Design the jaw that cradles the branch in a hand lopper while a convex blade slides past its flat face. Positions are from the pivot axis, x toward the tip, y toward the cutting side. A pivot bolt's 9.88 mm ground shoulder enters 4 mm deep and must stay fast; it then tapers off over 1.1 mm, before the nut's washer on the far face.

The handle's axis lies at y = 15.5 and starts at x = −80 with the face of a plastic ferrule. The ferrule's 2 mm wall has a slot 5.7 mm wide, which narrows inward from 18.1 to 17.4 mm in height. The tube's 19 mm bore starts at x = −83 and has a plastic liner of at least 0.5 mm, which ends at x = −160. A 4 mm cross pin sits at x = −88.5. A 19 mm buffer washer rests on the inner edge at (−59.5, −1), tilted 12°, and its bracket takes a 4 mm rivet 8 mm in from that edge.

Branches reach 25 mm and the blade's tip swings at 68 mm. The hand gives 200 N at x = −787. The yearly need is 60,000, for outdoor use.

The concave edge and the tang are both stretched at every cut, so this is hardened C45 with the tang tempered softer. A 17 × 5.5 mm tang carries 200 N × 707 mm at 534 MPa. The 5.5 mm thickness also covers the bolt's 5.1 mm of shoulder and taper.

The throat has a 13 mm radius, which seats a 25 mm branch close to the pivot, and the upturned tip keeps it from sliding out. The outline is blanked, but the concave edge is milled to remove the torn rim where cracks would start.

The bore is ground to 9.85 mm, 0.03 mm tight on the shoulder, with a small countersink to lead it in. The rivet and pin holes are narrower than the plate is thick, so they are drilled before hardening. A straight length of inner edge, tilted 12°, seats the buffer. Zinc plating keeps off rust. Its hydrogen can crack hardened steel, and the pressed bolt keeps the bore stretched, so the hook is baked at about 200 °C straight after plating, before the bolt goes in.

CAD program (OpenSCAD, mm):

```openscad
// Hook.

$fn = 96;
ARC_STEP = 1; // degrees per facet of the outline's arcs
eps = 0.01;

PIN_D = 4;
JAW_T = 5.5; // both jaws are ground from one strip and take the same sleeve
HOOK_BORE = 9.85;
PIVOT_SINK = 10.3;
HANDLE_OFFSET = 15.5;
FERRULE_AT = 80;
NECK_L = 5.5;
NECK_R = 20;
TANG_L = 80;
TANG_W = 17;
TANG_TAPER = 0.4; // the taper wedges the sleeve into the tube
TANG_PIN_AT = 8.5;
SEAT_AT = [-59.5, -1];
SEAT_TILT = 12;
RIVET_HOLE = 4.1;
RIVET_AT = 8;

function on_seat(x, y) = SEAT_AT + [
    x * cos(SEAT_TILT) - y * sin(SEAT_TILT),
    x * sin(SEAT_TILT) + y * cos(SEAT_TILT)
];

// Half the tang's width, z behind the ferrule's face.
function tang_half(z) = TANG_W / 2 - z * tan(TANG_TAPER);

// Corners [x, y, radius] of a tang, out along its upper edge and back along its lower one.
function tang(middle) =
    let (edge = [
        [TANG_L, tang_half(TANG_L) - 1.5, 2.5],
        [TANG_L - 4, tang_half(TANG_L - 4), 2.5],
        [-NECK_L, tang_half(-NECK_L), NECK_R]
    ])
    [
        for (i = [len(edge) - 1 : -1 : 0]) [-FERRULE_AT - edge[i][0], middle + edge[i][1], edge[i][2]],
        for (e = edge) [-FERRULE_AT - e[0], middle - e[1], e[2]]
    ];

function tang_hole(side) = [-FERRULE_AT - TANG_PIN_AT, side * HANDLE_OFFSET];

HOOK_OUTLINE = concat(
    tang(HANDLE_OFFSET),
    [
        concat(on_seat(-8, 0), [1.5]),
        concat(on_seat(22, 0), [20]),
        [16, -30.5, 64],
        [64.5, -9.5, 45],
        [75.5, 11.5, 3],
        [70.5, 15.5, 2.5],
        [54.5, -8, 43],
        [23, -11, 13],
        [16, 11.5, 20]
    ]
);

function xy(p) = [p[0], p[1]];
function unit(v) = v / norm(v);

// Points of the arc that rounds a corner [x, y, radius] between its neighbours.
function round_corner(before, corner, after) =
    let (
        radius = corner[2],
        back = unit(xy(before) - xy(corner)),
        ahead = unit(xy(after) - xy(corner)),
        half = acos(back * ahead) / 2,
        centre = xy(corner) + unit(back + ahead) * radius / sin(half),
        start = xy(corner) + back * radius / tan(half) - centre,
        from = atan2(start[1], start[0]),
        side = sign(back[1] * ahead[0] - back[0] * ahead[1]),
        sweep = side * (180 - 2 * half),
        steps = ceil(abs(sweep) / ARC_STEP)
    )
    [for (k = [0 : steps])
        let (a = from + sweep * k / steps)
        centre + radius * [cos(a), sin(a)]];

// A closed profile through corners [x, y, radius].
module outline(corners) {
    n = len(corners);
    polygon([
        for (i = [0 : n - 1])
            each round_corner(corners[(i + n - 1) % n], corners[i], corners[(i + 1) % n])
    ]);
}

module hole(at, d) {
    translate([at[0], at[1], -eps])
        cylinder(d = d, h = JAW_T + 2 * eps);
}

module hook() {
    difference() {
        linear_extrude(JAW_T)
            outline(HOOK_OUTLINE);

        hole(on_seat(0, RIVET_AT), RIVET_HOLE);
        hole(tang_hole(1), PIN_D);

        // pivot bore, countersunk from below at 90 degrees
        hole([0, 0], HOOK_BORE);
        translate([0, 0, -eps])
            cylinder(r1 = PIVOT_SINK / 2 + eps, r2 = 0, h = PIVOT_SINK / 2 + eps);
    }
}

hook();
```
